Between a gripper's housing and the robot plate, this part closes the gear slot and holds one end of a fixed 9.98 mm pinion axle, which loads it sideways with about 430 N if a jaw is blocked. Measured from the robot plate's face and the axle's centre, the housing's tongue begins 1.6 mm down and its shoulder 15.6 mm down; the tongue is 41 mm wide to X ±41.2 and 54.45 mm out to X ±50.8, with a 37 mm slot across its middle in which the pinion's bush reaches up to 6.9 mm. Two 12.67 mm racks slide along X through the tongue, centred at Z ±17 and 11.8 mm down, and stand out of its narrow sides to Z ±23.34. The tongue has M2 threads for the cover at X ±35.7, Z ±15.1. The robot brings 5 mm dowels at X ±12.7 and M6 screws at X ±25.4 that thread into the housing, 2.5 mm dowels stand 4.5 mm out of the shoulder at X −30, Z 26.1 and X 25, Z −26.1, and a sensor bracket on +Z needs M3 at X 3.1 and 37.9, 11 mm down; 600 a year.

The cover must place the axle and the robot's dowels accurately, but the M6 screws pass through it into the housing. It can therefore be thin over most of its area: a 1.6 mm web, milled from 6061-T6 and hard anodised.

The middle has a pad 6.8 mm thick that stands in the housing's slot and stops 0.1 mm short of the pinion's bush. It gives the axle a press seat 5.6 mm deep and the robot's dowels 5.5 mm of reamed hole, closed at the bottom so that chips cannot reach the gear. A 6 mm centre hole lets the axle be pressed out.

The skirts are 5 mm thick, enough for the locating dowels and the M3 threads. Towards the ends they thin to 1.3 mm to pass the broad tongue. They stop 0.1 mm above the shoulder, so the web seats first. Four M2 countersunk screws hold the cover.

CAD program (CadQuery, mm):

```python
"""Cover.

The origin is on the gripper's cylinder axis, in line with the pinion's axle.
The robot plate's face is at Y = -33.2, and down from it is +Y."""

import math
import cadquery as cq

HEIGHT = 66.4  # of the whole gripper, along Y
DEPTH = 57.15  # along Z
BODY_L = 101.6
EDGE = 0.25  # outside edges are broken
LEAD_IN = 0.3  # at the mouth of a fit
MOUTH = 0.2  # at the mouth of a tapped or plain hole
END_X = BODY_L / 2
M3 = (3, 0.5, 2.5)
DRILL_POINT = 140
REAM_STOCK = 0.2  # on the diameter
REAM_SHORT = 1.0  # a blind hole is drilled so much deeper than it is reamed
COVER_H = 15.6
COVER_T, SKIRT_T, LIP_T = 1.6, 5, 1.3  # web, skirts, and their ends beside the broad tongue
SKIRT_X, CORNER_R = 41, 3.2  # where the skirts thin to lips
PAD_L, PAD_W, PAD_T = 36, 24, 6.8  # in its middle, for the pinion's axle and the mounting dowels
COVER_PLAY = 0.1  # across the tongue, and at the seam
TONGUE_Y = -HEIGHT / 2 + COVER_T
PAD_Y = -HEIGHT / 2 + PAD_T
SEAM_Y = -HEIGHT / 2 + COVER_H
COVER_SCREW_X, COVER_SCREW_Z = 35.7, 15.1
COVER_SCREWS = [(sx * COVER_SCREW_X, sz * COVER_SCREW_Z) for sx, sz in ((1, 1), (-1, 1), (-1, -1), (1, -1))]
COVER_SCREW_HEAD = 4.48
COVER_SCREW_HOLE = 2.4
PIN_D = 2.5
PIN_HOLE_D, PIN_HOLE_DEPTH = PIN_D + 0.02, 5  # F7 in the skirts
PIN_Z = (DEPTH - SKIRT_T) / 2
COVER_PINS = [(-30, PIN_Z), (25, -PIN_Z)]  # uneven, so that the cover fits one way round
SENSOR_X, SENSOR_Y = (3.1, 37.9), -22.2  # M3 through the skirt, for M3 x 6 screws on a sensor bracket 1.5 thick
MOUNT_PITCH = 12.7
MOUNT_X = (-2 * MOUNT_PITCH, 2 * MOUNT_PITCH)
DOWEL_X = (-MOUNT_PITCH, MOUNT_PITCH)
MOUNT_CLEAR, CLEAR_MOUTH = 6.3, 0.1  # in the cover
DOWEL_D = 5  # H7 for ISO 8734 dowels
COVER_DOWEL_DEPTH, COVER_DOWEL_DRILL = 5.5, 6  # blind over the pinion, with a flat floor
CENTRE_HOLE_D = 6  # the axle is pressed out through it
AXLE_D = 10
AXLE_PLAY, AXLE_PRESS = 0.02, 0.03  # play in the pinion's bush and the housing, press in the cover
AXLE_RUN_D = AXLE_D - AXLE_PLAY
AXLE_SEAT_D, AXLE_SEAT = AXLE_RUN_D - AXLE_PRESS, 5.6  # pressed home on its seat's floor


def point_length(d):
    """Length of a drill's point."""
    return d / 2 / math.tan(math.radians(DRILL_POINT / 2))


def on_face(face, points, hole):
    """Copies of a hole at places on a face, whose Z points out of it."""
    return face.pushPoints(points).eachpoint(lambda loc: hole.moved(loc), True)


def hole_shape(*steps):
    """A hole under Z = 0, revolved through (diameter, depth) steps."""
    corners = [(d / 2, -depth) for d, depth in steps]
    if steps[-1][0]:
        corners.append((0, corners[-1][1]))
    return cq.Workplane("XZ").polyline([(0, 0), *corners]).close().revolve(360, (0, 0), (0, 1)).val()


def plain_hole(d, depth, mouth=MOUTH):
    return hole_shape((d + 2 * mouth, 0), (d, mouth), (d, depth))


def reamed_hole(d, reamed, mouth=LEAD_IN):
    pilot, drilled = d - REAM_STOCK, reamed + REAM_SHORT
    return hole_shape((d + 2 * mouth, 0), (d, mouth), (d, reamed), (pilot, reamed), (pilot, drilled), (0, drilled + point_length(pilot)))


pilot = DOWEL_D - REAM_STOCK
dowel_hole = hole_shape((DOWEL_D + 2 * LEAD_IN, 0), (DOWEL_D, LEAD_IN), (DOWEL_D, COVER_DOWEL_DEPTH), (pilot, COVER_DOWEL_DEPTH), (pilot, COVER_DOWEL_DRILL))
cover = (
    cq.Workplane("XY", origin=(0, -HEIGHT / 2, 0))
    .box(BODY_L, COVER_H - COVER_PLAY, DEPTH, centered=(True, False, True))
    .edges("<Y or |Y")
    .chamfer(EDGE)
)

# Room for the tongue, and the pad that stands in its slot
web = cq.Workplane("XZ", origin=(0, TONGUE_Y, 0))
slot = web.rect(BODY_L, DEPTH - 2 * SKIRT_T).extrude(-COVER_H)
ends = (
    web.pushPoints([(END_X, 0), (-END_X, 0)])
    .rect(2 * (END_X - SKIRT_X), DEPTH - 2 * LIP_T)
    .extrude(-COVER_H)
    .edges("|Y")
    .fillet(CORNER_R)
)
pad = web.rect(PAD_L, PAD_W).extrude(TONGUE_Y - PAD_Y).edges("|Y").fillet(CORNER_R)
cover = cover.cut(slot).cut(ends).union(pad)

# Seat of the axle, and the holes for the body's dowels
pad_face = cq.Workplane("ZX", origin=(0, PAD_Y, 0))
seam_face = cq.Workplane("ZX", origin=(0, SEAM_Y - COVER_PLAY, 0))
cover = cover.cut(on_face(pad_face, [(0, 0)], plain_hole(AXLE_SEAT_D, AXLE_SEAT, LEAD_IN))).cut(
    on_face(seam_face, [(z, x) for x, z in COVER_PINS], reamed_hole(PIN_HOLE_D, PIN_HOLE_DEPTH, MOUTH))
)

# Mounting face: centre hole, dowel holes, the way to the body's threads, four countersinks
mount_face = cq.Workplane("XZ", origin=(0, -HEIGHT / 2, 0))
cover = (
    cover.cut(on_face(mount_face, [(0, 0)], plain_hole(CENTRE_HOLE_D, PAD_T)))
    .cut(on_face(mount_face, [(x, 0) for x in DOWEL_X], dowel_hole))
    .cut(on_face(mount_face, [(x, 0) for x in MOUNT_X], plain_hole(MOUNT_CLEAR, COVER_T, CLEAR_MOUTH)))
    .copyWorkplane(mount_face)
    .pushPoints(COVER_SCREWS)
    .cskHole(COVER_SCREW_HOLE, COVER_SCREW_HEAD, 90, COVER_T)
)

# Sensor bracket's threads in the front skirt
front_face = cq.Workplane("XY", origin=(0, SENSOR_Y, DEPTH / 2))
cover = cover.cut(on_face(front_face, [(x, 0) for x in SENSOR_X], plain_hole(M3[0], SKIRT_T)))

result = cover
```
